Behind the photo in a small picture frame there is a gap, and this piece fills it so that nothing rattles.

- The recess is 103 x 154 mm and 5.5 mm deep, with a flat door closing it from behind.
- A 2 mm pane and a 0.3 mm sheet already lie in it. The photo measures 101.6 x 152.4 mm and is usually about 0.2 mm thick.
- Some photos are thicker, and the door must still shut flush.
- The owner lifts the piece out and puts it back by hand, through an opening the size of the recess.
- It carries no standing load and stays in dry rooms.
- 50,000 are needed a year.

What is left in the recess is 5.5 − 2 − 0.3 − 0.2 = 3 mm, so the filler is 3 mm thick. With a normal photo it just fills the space and does not press on the door.

Foam suits this better than card. A thicker photo squeezes it a little and the door still closes, where solid card would hold the door up.

The outline is that of the photo, 101.6 x 152.4 mm. This backs the picture right to its edges and leaves 0.7 and 0.8 mm a side in the recess, so the filler drops in without being forced. It is a plain rectangle, cut from sheet on a steel-rule die, and works either way round.

The model, in CadQuery:

```python
"""Filler."""

import cadquery as cq

PRINT_W, PRINT_H = 101.6, 152.4  # the standard 4 x 6 in print
FILLER_T = 3
thickness = FILLER_T

insert = cq.Workplane("XY").box(PRINT_W, PRINT_H, thickness, centered=(True, True, False))

result = insert
```
